Main body of a pool robot; 12,000 a year. Datum: pool floor under the centre; x across, y travel, z up (mm).

- Rollers of radius 47 turn at y ±166, z 47.
- Motor unit: four 4.2 screws at (±128.5, ±58.5), seat z 37. Its shafts leave sideways at z 96, turning 20 mm pulley hubs.
- Each side, out to x 188: guide wheels at y ±53, z 87; road wheels at y ±90, z 38; an axle carrier's middle fixing at y 0, z 38.
- A guide wheel pushes with up to 104 N at x 175.
- Hood and bumper rest at z 143; 3.5 screws at (±110, ±144) and (±78, ±147).
- Handle plates at x ±152: screws at y ±62, z 131 and y ±98, z 121; 100 N lift each.
- Filter inlets 150 × 18 at y ±90; rubber skirts, 196 × 2, hang from the floor at y ±72.
- 4.8 screws in the ends of the posts hold axle carriers and side covers. Over the track a cover's inner edge lies at x ±160, on an arc of radius 118 about y 0, z 17.
- Filter baskets stand on the floor inside, x ±96.5, from y ±69 to ±106.5.
- Four drain flaps, 30 × 46, shut under the floor at (±121, ±84): two 2.9 screws each, at x ±113 and ±129, y ±69.
- A ballast bar lies on the floor inside: M4 screws from below at (±60, 0).
- The cable, in a 12 mm sleeve, crosses the deck on the right at y -19. Its clamp sits at z 154.4, with 3.5 screws at x 147.6, y -8.5 and -29.5. Both handle plates are notched for it, the left one at y 19.
- Works in chlorinated water and must drain when lifted.

One piece should hold every bearing position, so I mould a tub in ABS. Its core forms the room from above, and a slide on each side forms the posts on that side.

The walls are 3 mm. Below, the tub is narrow and clears the rollers by about 3 mm; above them it steps out to make room inside.

The wheel posts are 10.8 mm at the root and taper by 0.6° for the slide. Four gussets stiffen each. A guide wheel's 104 N acts 30 mm from the wall, which gives 3.1 N m and about 19 MPa at the edge of a gusset.

A collar on each side takes the pulley's hub with 0.3 mm of play. The deck at z 143 carries hood and bumper, with screw bosses below it.

The floor has the two inlets, four groups of drain slots beside them, and slots for rubber skirts. The sprue feeds a rib in the middle of the floor.

The model, in build123d:

```python
"""Chassis."""

import functools
import math
from build123d import *

WALL, STOUT, THIN = 2.5, 3, 2  # covers, load-bearing walls, ribs
DRAFT, FINE = 1, 0.6  # degrees: walls; ribs, posts and bores
CORNER_R, ROOT_R = 1.2, 0.8  # inside corners between walls; roots of ribs and teeth
PLAY, LEAD_IN = 0.3, 0.8
GATE_ROOM = 0.6  # over the stub of a sprue, which stands 0.5 proud at most
FAR = 500  # reach of a cut that goes right through
HEAVY = dict(d=4.8, pilot=4, clear=5.2, boss=9.6, pocket=9.8)
BIG = dict(d=4.2, pilot=3.3, clear=4.6, boss=8.4, pocket=8.6)
MID = dict(d=3.5, pilot=2.7, clear=3.9, boss=7.5, pocket=7.4)
SMALL = dict(d=2.9, pilot=2.3, clear=3.2, boss=6.2, pocket=6.2)
SCREW_L = 13
SMALL_SCREW_L = 9.5
ROLLER_Z = 47
CORE_X = 3.5
CORE_L = 157
WHEEL_X = CORE_X + CORE_L
DRIVE_Z = 96
GUIDE_Y = 53
GUIDE_Z = 87
GUIDE_X = 164
ROAD_Y = 90
ROAD_Z = 38
HUB_D = 20
TUB_X, TUB_Y, TUB_LOW_Y, TUB_R = 146, 137, 117.5, 20
FLOOR_Z, KNEE_Z, WAIST_Z, DECK_Z = 15, 65, 95, 143
DECK_Y, DECK_X = 157, 157.5
POST_D, POST_X, POST_BORE_L = 10.8, 188, 43
GUSSET, ROAD_GUSSET = 4, 2.5  # those of the road wheels' posts end short of the tub's corners
GUIDE_POSTS, ROAD_POSTS = ([(s * y, z) for s in (1, -1)] for y, z in ((GUIDE_Y, GUIDE_Z), (ROAD_Y, ROAD_Z)))
CARRIER_POST = (0, ROAD_Z)
POSTS = [*GUIDE_POSTS, *ROAD_POSTS, CARRIER_POST]
INLET_Y, INLET_L, INLET_W = 90, 150, 18
DRAIN_X = 121
DRAIN_Y = 84
DRAIN_L = 46
DRAIN_SCREW_Y = 69
DRAIN_SCREW_PITCH = 16
SKIRT_Y = 72
SKIRT_L = 196
SKIRT_T = 2
SKIRT_SLOT_H = 5
BALLAST_PITCH = 120
COVER_X = 200
COVER_DEEP = 40
COVER_END_R = 35.5
HUMP_R = 118
HUMP_Z = 17
HOOD_SCREWS = [(i * 110, j * 144) for i in (1, -1) for j in (1, -1)]
BUMPER_X = 187
BUMPER_Y = 178
BUMPER_R = 66
LUG_X = 78
LUG_Y = 147
PLATE_X = 152
PLATE_Y = 128
PLATE_SCREWS = [(s * y, z) for y, z in ((62, 131), (98, 121)) for s in (1, -1)]
BOX_Y = 48
BOX_Z = 37
BOX_SCREW_Y = BOX_Y + 11.5
BOX_SCREW_X = 128.5
BOX_MOUNTS = [(i * BOX_SCREW_X, j * (BOX_SCREW_Y - 1)) for i in (1, -1) for j in (1, -1)]
CABLE_Y = -19
CLAMP_X, CLAMP_PITCH, CLAMP_GAP, CLAMP_T, CLAMP_BITE = 147.6, 21, 11.4, 4.4, 0.4
SLEEVE_D = 12
BASKET_X = 96.5
BASKET_IN_Y = 69
BASKET_OUT_Y = 106.5
BASKET_GATE_Y = (INLET_Y + INLET_W / 2 + BASKET_OUT_Y) / 2  # in the middle of the foot, between inlet and outer wall
TURNS = (Rot(0, 0, 0), Rot(0, 0, 180))  # right then left; rear then front
INSIDE_Z = FLOOR_Z + STOUT


def slope(degrees):
    return math.tan(math.radians(degrees))


def side(x, y=0, z=0):
    """A place on the right side of the robot, its z pointing outward and its y up."""
    return Location(Plane((x, y, z), x_dir=(0, 1, 0), z_dir=(1, 0, 0)))


def rod(d, z0, z1):
    return Solid.make_cylinder(d / 2, abs(z1 - z0), Plane((0, 0, min(z0, z1))))


def peg(d, z0, z1, draft=FINE):
    """A post, or the pin that cores a hole: d across at z0, narrowing toward z1."""
    length = abs(z1 - z0)
    return Solid.make_cone(d / 2, d / 2 - length * slope(draft), length, Plane((0, 0, z0), z_dir=(0, 0, z1 - z0)))


def pilot(size, z0, z1):
    """The cored hole that a thread-forming screw enters at z0."""
    return peg(size["pilot"] + 0.1, z0, z1)


def lead_in(d, z, way):
    """The chamfer of a bore d across that begins at z and runs that way along z."""
    return peg(d + 2 * LEAD_IN, z, z + way * (LEAD_IN + 0.2), 45)


def pad(length, width, z0, z1, radius=0, draft=FINE):
    """A rib, pad or pocket: length by width at z0, narrowing toward z1."""
    with BuildPart() as part:
        with BuildSketch(Plane((0, 0, z0), x_dir=(1, 0, 0), z_dir=(0, 0, z1 - z0))):
            RectangleRounded(length, width, radius) if radius else Rectangle(length, width)
        extrude(amount=abs(z1 - z0), taper=draft)
    return part.part


def level(part, z):
    """The flat faces of a part that lie at z."""
    return part.faces().filter_by(Plane.XY).filter_by_position(Axis.Z, z - 0.01, z + 0.01)


def roots(faces):
    """The edges round all that stands on these faces."""
    return [edge for face in faces for wire in face.inner_wires() for edge in wire.edges()]


@functools.cache
def tub_body(inset=0):
    """The tub's outside, or the room that lies inset within it. It is narrow between the rollers and steps out above them."""
    levels = [(FLOOR_Z + inset, TUB_LOW_Y), (KNEE_Z + inset / 3, TUB_LOW_Y), (WAIST_Z + inset / 3, TUB_Y), (DECK_Z + inset, TUB_Y)]
    with BuildPart() as body:
        for z, half in levels:
            less = inset + (DECK_Z - z) * slope(DRAFT)
            with BuildSketch(Plane.XY.offset(z)):
                RectangleRounded(2 * (TUB_X - less), 2 * (half - less), TUB_R - less)
        loft(ruled=True)
        fillet(body.edges().group_by(Axis.Z)[0], 2 * WALL - inset)
    return body.part


DECK_R = BUMPER_R - BUMPER_Y + DECK_Y  # the deck's corners run parallel to the bumper's
DECK_L = 2 * (BUMPER_X - BUMPER_R + DECK_R)
TUB_ROOT_X = TUB_X - STOUT
DRAIN_SCREWS = [(i * DRAIN_X + k * DRAIN_SCREW_PITCH / 2, j * DRAIN_SCREW_Y) for i in (1, -1) for j in (1, -1) for k in (1, -1)]
LUG_SCREWS = [(i * LUG_X, j * LUG_Y) for i in (1, -1) for j in (1, -1)]
CLAMP_SCREWS = [(CLAMP_X, CABLE_Y + j * CLAMP_PITCH / 2) for j in (1, -1)]
CLAMP_Z = DECK_Z + CLAMP_GAP


def chassis_post(gusset):
    """A post with four gussets that stand so far out from it. Its z is the robot's x."""
    with BuildPart() as post:
        add(peg(POST_D, TUB_ROOT_X, POST_X))
        for turn in (45, 135):
            add(pad(POST_D + 2 * gusset, THIN, TUB_ROOT_X, GUIDE_X - PLAY), rotation=(0, 0, turn))
        fillet(post.edges().filter_by(GeomType.BSPLINE), CORNER_R)
    return post.part


def chassis_side():
    """What stands on one side wall: posts, the pulley's collar and the fender. Its z is the robot's x."""
    with BuildPart() as part:
        for posts, gusset in (([*GUIDE_POSTS, CARRIER_POST], GUSSET), (ROAD_POSTS, ROAD_GUSSET)):
            with Locations(*posts):
                add(chassis_post(gusset))
        with Locations(*PLATE_SCREWS):
            add(peg(BIG["boss"], TUB_ROOT_X, PLATE_X))
        with Locations((0, DRIVE_Z)):
            add(peg(HUB_D + 2 * STOUT + 0.4, TUB_ROOT_X, WHEEL_X - PLAY))
        with BuildSketch(Plane.XY.offset(TUB_ROOT_X)):
            with Locations((0, HUMP_Z)):
                Circle(HUMP_R)
                Circle(HUMP_R - WALL, mode=Mode.SUBTRACT)
            with Locations((0, ROLLER_Z + COVER_END_R + 2)):
                Rectangle(FAR, FAR, align=(Align.CENTER, Align.MAX), mode=Mode.SUBTRACT)
        extrude(amount=COVER_X - COVER_DEEP - PLAY - TUB_ROOT_X, taper=FINE)
    return part.part


with BuildPart() as tub:
    add(tub_body())
    fittings = side(0) * chassis_side()
    add([turn * fittings for turn in TURNS])
    fillet(roots(tub.faces().filter_by(GeomType.PLANE)), ROOT_R)
    with BuildSketch(Plane.XY.offset(DECK_Z)):  # deck for hood and bumper, cut back for the pivot plates
        RectangleRounded(DECK_L, 2 * DECK_Y, DECK_R)
        Rectangle(2 * DECK_X, FAR, mode=Mode.INTERSECT)
        with Locations((PLATE_X + 10, 0), (-PLATE_X - 10, 0)):
            Rectangle(20, 2 * (PLATE_Y + PLAY), mode=Mode.SUBTRACT)
    extrude(amount=-STOUT)
    with Locations(*LUG_SCREWS, *HOOD_SCREWS):
        add(peg(MID["boss"], DECK_Z - 1, DECK_Z - SCREW_L))
    fillet(roots(level(tub, DECK_Z - STOUT)), STOUT / 2)
    with Locations(*CLAMP_SCREWS):
        add(peg(MID["boss"], DECK_Z - 1, CLAMP_Z))
    with Locations((CLAMP_X, CABLE_Y)):  # bites into the cable's sleeve from below
        add(pad(THIN, CLAMP_PITCH - MID["boss"] - 1, DECK_Z, DECK_Z + CLAMP_BITE, draft=20))
    with Locations((THIN / 2 + 0.1 - PLATE_X, -CABLE_Y)):  # shuts the left pivot plate's notch, where no cable runs
        add(pad(THIN, SLEEVE_D + 4, DECK_Z - 1, CLAMP_Z + 2))
    add(tub_body(STOUT), mode=Mode.SUBTRACT)
    with Locations(*BOX_MOUNTS):
        add(peg(BIG["boss"] + 0.4, INSIDE_Z - 1, BOX_Z))
    with Locations(*DRAIN_SCREWS):
        add(peg(SMALL["boss"], INSIDE_Z - 1, FLOOR_Z + SMALL_SCREW_L + 1))
    for j in (1, -1):
        with Locations(*[(i * (BASKET_X + 1.6), j * INLET_Y) for i in (1, -1)]):  # ribs round the basket's foot
            add(pad(THIN, 24, INSIDE_Z - 1, INSIDE_Z + 8))
        with Locations(*[(i * 70, j * y) for i in (1, -1) for y in (BASKET_IN_Y - 1.6, BASKET_OUT_Y + 2)]):
            add(pad(30, THIN, INSIDE_Z - 1, INSIDE_Z + 4))
        with Locations((0, j * SKIRT_Y)):  # slot of the suction skirt
            add(pad(SKIRT_L + 2 * THIN, SKIRT_T + 2 * THIN, FLOOR_Z + 1, FLOOR_Z - SKIRT_SLOT_H))
    add(pad(12, STOUT, FLOOR_Z + 1, FLOOR_Z - SKIRT_SLOT_H, 1, DRAFT))  # the sprue feeds this rib
    fillet(roots(level(tub, FLOOR_Z)), CORNER_R)
    fillet(roots(level(tub, INSIDE_Z)), 2 * PLAY)  # ends at the basket's foot
    for j in (1, -1):
        with Locations((0, j * SKIRT_Y)):
            add(pad(SKIRT_L + 0.4, SKIRT_T - 0.45, FLOOR_Z - SKIRT_SLOT_H, FLOOR_Z), mode=Mode.SUBTRACT)
        with Locations((0, j * BASKET_GATE_Y)):  # takes the stub of the basket's sprue
            add(peg(6, INSIDE_Z, INSIDE_Z - GATE_ROOM - 0.2, 20), mode=Mode.SUBTRACT)
        with BuildSketch(Plane.XY.offset(FLOOR_Z)):  # inlet, and the drain grilles at both ends of it
            with Locations((0, j * INLET_Y)):
                RectangleRounded(INLET_L, INLET_W, 4)
            with Locations((DRAIN_X, j * (DRAIN_Y + 4)), (-DRAIN_X, j * (DRAIN_Y + 4))):
                with GridLocations(8, 0, 3, 1):
                    SlotOverall(DRAIN_L - 18, 5, rotation=90)
        extrude(amount=STOUT, mode=Mode.SUBTRACT)
    with Locations(*LUG_SCREWS, *HOOD_SCREWS):
        add(pilot(MID, DECK_Z, DECK_Z - SCREW_L + 1.5), mode=Mode.SUBTRACT)
    with Locations(*CLAMP_SCREWS):
        add(pilot(MID, CLAMP_Z, CLAMP_Z + CLAMP_T - SCREW_L - 0.6), mode=Mode.SUBTRACT)
    with Locations(*BOX_MOUNTS):
        add(pilot(BIG, BOX_Z, INSIDE_Z), mode=Mode.SUBTRACT)
    with Locations(*DRAIN_SCREWS):
        add(pilot(SMALL, FLOOR_Z, FLOOR_Z + SMALL_SCREW_L - 0.5), mode=Mode.SUBTRACT)
    with GridLocations(BALLAST_PITCH, 0, 2, 1):
        add(rod(4.5, FLOOR_Z, INSIDE_Z), mode=Mode.SUBTRACT)
    for turn in TURNS:
        with Locations(*[turn * side(0, y, z) for y, z in POSTS]):
            add(pilot(HEAVY, POST_X, POST_X - POST_BORE_L), mode=Mode.SUBTRACT)
        with Locations(*[turn * side(0, y, z) for y, z in PLATE_SCREWS]):
            add(pilot(BIG, PLATE_X, TUB_ROOT_X - 2), mode=Mode.SUBTRACT)
        with Locations(turn * side(0, 0, DRIVE_Z)):
            add([peg(HUB_D + PLAY, WHEEL_X, TUB_ROOT_X - 2), lead_in(HUB_D + PLAY, WHEEL_X, -1)], mode=Mode.SUBTRACT)

result = tub.part
```
